Job: carry the front roller of a 2.4 kg robot vacuum and let it swivel freely. Set down nose first, the roller may take the whole 24 N.

Datum: swivel axis at floor level, z up, mm.
- Roller: 20 across and 17 wide, on a 2 mm steel axle 24 long. The axle is 8 behind the swivel, at z 10.
- Swivel stem: 4 mm steel, turning in the chassis above. Its lower end is at z 24.5.
- Chassis well: 42 across at z 9, narrowing upward by 1° a side, with its roof at z 31.
- An optical sensor in that roof, 10.2 × 5.8 and centred 10 behind the swivel, watches the roller while it trails straight.

Hair and grit get in everywhere. Door strips 3 mm high must pass below. 50,000 a year.

Hair is the main enemy here, so the fork is a dome that fills most of the well. Its radius is 19.6 mm, which leaves about 1.1 mm all round.

It is moulded in PA6, which is tough and holds pressed pins well. The roller has about 0.6 mm of play at each side and 1.2 mm in front and above. Each cheek is 3 mm thick at the axle. Under 24 N the pressure there is 12 N ÷ (2 × 3 mm) = 2 MPa. The bores are 1.95 mm for a press on the 2 mm axle, and side pins in the mould form them.

An 8.4 mm boss holds the stem in a 3.94 mm hole, 6.4 mm deep. The boss ends 0.1 mm below the well's roof, so its end face takes the thrust. A window of 11.2 × 7.8 mm in the roof lets the sensor see the roller. The cheeks end more than 5 mm above the floor.

The part in FreeCAD (millimetres):

```python
"""Caster fork."""

import math

import FreeCAD as App
import Part
from FreeCAD import Vector

THIN = 1.8
DRAFT = 1
LEAST_DRAFT = 0.6
LEAD = 0.3
CASTER_ROOF = 31
CASTER_R, CASTER_W, TRAIL, FORK_R, FORK_TOP = 10, 17, 8, 19.6, 24
STEM_D = 4
STEM_Z = 24.5
REFLEX = (10.2, 5.8, 7)
REFLEX_TRAIL = 10
PIN_D = 2
TIGHT = 0.05
SIDES = (1, -1)
SIDE = App.Placement(Vector(0, 0, 0), App.Rotation(Vector(1, 1, 1), 120))  # x to y, y to z


def outline(*corners):
    """A polygon; a third number rounds that corner."""
    points = [Vector(c[0], c[1], 0) for c in corners]
    ends, arcs = [], []
    for i, corner in enumerate(corners):
        p = points[i]
        r = corner[2] if len(corner) == 3 else 0
        if not r:
            ends.append((p, p))
            arcs.append(None)
            continue
        a = (points[i - 1] - p).normalize()
        b = (points[(i + 1) % len(points)] - p).normalize()
        angle = a.getAngle(b) / 2
        start, end = p + a * (r / math.tan(angle)), p + b * (r / math.tan(angle))
        middle = p + (a + b).normalize() * (r / math.sin(angle) - r)
        ends.append((start, end))
        arcs.append(Part.Arc(start, middle, end).toShape())
    edges = []
    for i, arc in enumerate(arcs):
        edges.append(Part.LineSegment(ends[i - 1][1], ends[i][0]).toShape())
        if arc:
            edges.append(arc)
    return Part.Wire(edges)


def rect(x0, x1, y0, y1, z, r=0):
    wire = outline((x0, y0, r), (x1, y0, r), (x1, y1, r), (x0, y1, r))
    return wire.translated(Vector(0, 0, z))


def prism(x0, x1, y0, y1, start, end, draft=DRAFT, r=0):
    """A rectangle drawn at start and run to end, narrowing on the way by the draft."""
    d = abs(end - start) * math.tan(math.radians(draft))
    first = rect(x0, x1, y0, y1, start, r)
    last = rect(x0 + d, x1 - d, y0 + d, y1 - d, end, r - d if r else 0)
    return Part.makeLoft([first, last], True, True)


def turned(*corners):
    """A profile of (radius, z) revolved about an upright axis; its seam lies toward the tail."""
    face = Part.Face(outline(*corners)).transformed(SIDE.toMatrix())
    return face.revolve(Vector(0, 0, 0), Vector(0, 0, 1), 360)


y0, half = TRAIL - CASTER_R - 1.2, CASTER_W / 2 + 0.7
roof = 2 * CASTER_R + 1.2

cheek = Part.Face(outline((-13.5, 17), (-11, 11.5), (TRAIL + 4, CASTER_R - 4.6, 4.5), (TRAIL + 4.6, 17)))
cheek = cheek.transformed(SIDE.toMatrix()).translated(Vector(-30, 0, 0)).extrude(Vector(60, 0, 0))
cheeks = [
    cheek.common(prism(half - 0.3, half + 3, -30, 30, 17, 0)),
    cheek.common(prism(-half - 3, -half + 0.3, -30, 30, 17, 0)),
]

fork = turned((0, 9.6), (FORK_R - 0.2, 11.5, 10), (FORK_R, FORK_TOP), (0, FORK_TOP))
fork = fork.multiFuse(cheeks).removeSplitter()
fork = fork.cut(turned((0, 11.4), (FORK_R - 2, 13.2, 8.4), (FORK_R - THIN, FORK_TOP), (0, FORK_TOP)))

block = prism(-half - 3, half + 3, y0 - THIN, 30, 9, roof + THIN)
block = block.common(turned((0, 10.6), (FORK_R - 1, 12.4, 9), (FORK_R - 0.9, FORK_TOP), (0, FORK_TOP)))
fork = fork.fuse(block).removeSplitter()

boss_r, boss_h = (STEM_D + 4.4) / 2, CASTER_ROOF - 0.1 - (roof + 1)
boss = Part.makeCone(boss_r, boss_r - boss_h * math.tan(math.radians(DRAFT)), boss_h, Vector(0, 0, roof + 1))
fork = fork.fuse(boss).removeSplitter()

fork = fork.cut(prism(-half, half, y0, 30, 4, roof, LEAST_DRAFT, 1))

w, h = REFLEX[0] + 1, REFLEX[1] + 2
window = Part.Face(rect(-w / 2, w / 2, REFLEX_TRAIL - h / 2, REFLEX_TRAIL + h / 2, roof - 1, 1.5))
fork = fork.cut(window.extrude(Vector(0, 0, FORK_TOP - roof + 1)))  # the sensor sees the roller's light patches through it

fork = fork.cut(Part.makeCylinder((STEM_D - 0.06) / 2, CASTER_ROOF - STEM_Z, Vector(0, 0, STEM_Z)))
lead_in = Part.makeCone(STEM_D / 2 - 0.2, STEM_D / 2 + LEAD, LEAD + 0.2, Vector(0, 0, CASTER_ROOF - 0.1 - LEAD - 0.2))
fork = fork.cut(lead_in)

for s in SIDES:
    axle_bore = Part.makeCylinder(
        (PIN_D - TIGHT) / 2, 14 - CASTER_W / 2, Vector(s * CASTER_W / 2, TRAIL, CASTER_R), Vector(s, 0, 0)
    )
    fork = fork.cut(axle_bore)

result = fork.removeSplitter()
Part.show(result)
```
